A horizontal shelf over a suspension fork in a load-carrying robot. It ties the fork to the chassis, and several things stand on it or hit it. x is from the robot's centre plane, y from the drive axle (negative forward), in mm.

- Fork cheeks, 4.76 thick, centred at x = 162.2 and 269.8, rise to its underside around y = -225.
- Welds to a cross wall at y = -160 and a side wall at x = 135.
- A 30 diameter cable grommet sits in the side wall at y = -232, level with the shelf, which must clear it.
- A 15.9 diameter deck post stands at (212, -240) and brings up to 1,250 N down.
- A rubber buffer with an M6 stud hangs at (184.5, -305) and pushes up with 1,100 N.
- A scanner's vertical back face runs at 45° in plan, 49.5 from an axis at (239, -350), beside the shelf. Its bracket stands 2 above the shelf on three set screws, needing two M4 screws, 24 to each side of the axis and 71 behind it, and two 3 mm dowels, at 36 and 79.
- 2,000 a year, both hands.

The buffer decides the thickness. Taken as a cantilever from the side wall, 1,100 N at 49.5 mm gives 54,500 N mm on an 84 mm wide root. At 4.76 mm thick that is 317 mm³ and 172 MPa, so I use S355, which also holds the M4 and M6 threads directly.

It is a flat laser-cut plate. Slots of 5 x 20.5 mm take tabs on both cheeks and so space the fork; a tab of its own enters the side wall. An 8.5 mm hole centres the deck post for welding.

The front outer corner is cut at 45°, 52.3 mm from the scanner's axis, which leaves 2.8 mm behind the scanner. The M4 threads and 3.1 mm dowel holes lie along that edge. A 72 x 36 mm window is open between the cheeks.

Nothing is bent or countersunk, so the blank turned over makes the other hand. All four get the scanner's holes, though only two carry one.

CAD program (build123d, mm):

```python
"""Post bracket. A shelf over a fork: it spaces both cheeks and ties them to cross wall and side wall. A deck post stands on it, at two corners a scanner too, and the nose of the suspension arm in the fork meets the buffer under it.
The other hand is the same blank turned over."""

from build123d import *

FRAME_T = 2.28
CLEVIS_T = 4.76
TAB, TAB_PLAY = 20, 0.5  # tabs and slots that locate the welded sheets
TUB_W = 270
BULKHEAD_Y = 160
POST_X = 212
POST_Y = (143, 240)
POST_PILOT = (8, 2)
SHELF_X, SHELF_Y, SHELF_WINDOW, SHELF_WINDOW_Y = (155, 250, 277), (254, 265, 338), (72, 36, 12), 192
ARM_L = 225
ARM_W = 35
ARM_X1 = 202
BUSH_FLANGE = (22, 2)
ARM_FLOAT = 0.4
BUFFER_STUD = 6
NOSE_BUFFER = 80
CASTER_AT = (216, 300)
LIDAR_AT = (239, -350)
LIDAR_TURN = 45
LIDAR_SCREW = (24, 71)
LIDAR_DOWEL = (36, 79)
PIN_HOLE = 3.1
WALL_X = TUB_W / 2
ARM_X = ARM_X1 - ARM_W / 2
ARM_CASTER = (CASTER_AT[0] - ARM_X, ARM_L - CASTER_AT[1])
ARM_HUB = ARM_W + 2 * ARM_CASTER[0]
CLEVIS_IN = ARM_HUB + 2 * (BUSH_FLANGE[1] + ARM_FLOAT)
CLEVIS_X = [CASTER_AT[0] + i * (CLEVIS_IN + CLEVIS_T) / 2 for i in (-1, 1)]
SUB = Mode.SUBTRACT


def plan(z=0):
    return Plane.XY.offset(z)


def both(*points):
    """Each point, and its mirror image across the second axis."""
    return [(i * u, v) for u, v in points for i in (-1, 1)]


def discs(plane, points, d):
    with BuildSketch(plane) as sketch:
        with Locations(*points):
            Circle(d / 2)
    return sketch.sketch


def panes(plane, points, w, h, r=0):
    """Rectangles with corners r; a radius of half the height makes slots."""
    with BuildSketch(plane) as sketch:
        with Locations(*points):
            if not r:
                Rectangle(w, h)
            elif 2 * r >= min(w, h):
                SlotOverall(max(w, h), min(w, h), rotation=90 * (h > w))
            else:
                RectangleRounded(w, h, r)
    return sketch.sketch


def holes(plane, points, d, depth=10):
    """Round holes, depth to each side of the plane."""
    extrude(discs(plane, points, d), amount=depth, both=True, mode=SUB)


def windows(plane, points, w, h, r=0, depth=10):
    extrude(panes(plane, points, w, h, r), amount=depth, both=True, mode=SUB)


LIDAR_PLAN = Plane(Pos(*LIDAR_AT) * Rot(0, 0, LIDAR_TURN))
SHELF_TAB_Y = (SHELF_Y[0] + SHELF_Y[2]) / 2

(x0, x1, x2), (y0, y1, y2) = SHELF_X, SHELF_Y
with BuildPart() as bracket:
    with BuildSketch() as outline:
        Polygon((x0, -BULKHEAD_Y), (x0, -y0), (WALL_X, -y0), (WALL_X, -y2), (x1 + y1 - y2, -y2), (x1, -y1), (x2, -y1), (x2, -BULKHEAD_Y), align=None)
        fillet([outline.vertices().sort_by_distance(p)[0] for p in ((x0, -y0), (x1, -y1), (x2, -y1))], 6)
        with Locations((WALL_X, -SHELF_TAB_Y)):
            Rectangle(2 * FRAME_T, TAB)
    extrude(amount=CLEVIS_T / 2, both=True)
    windows(plan(), [(x, -ARM_L) for x in CLEVIS_X], CLEVIS_T + TAB_PLAY / 2, TAB + TAB_PLAY)
    windows(plan(), [(CASTER_AT[0], -SHELF_WINDOW_Y)], *SHELF_WINDOW)
    holes(plan(), [(POST_X, -POST_Y[1])], POST_PILOT[0] + TAB_PLAY)
    holes(plan(), [(ARM_X, -ARM_L - NOSE_BUFFER)], BUFFER_STUD)
    holes(LIDAR_PLAN, both(LIDAR_SCREW), 4)
    holes(LIDAR_PLAN, both(LIDAR_DOWEL), PIN_HOLE)

result = bracket.part
```
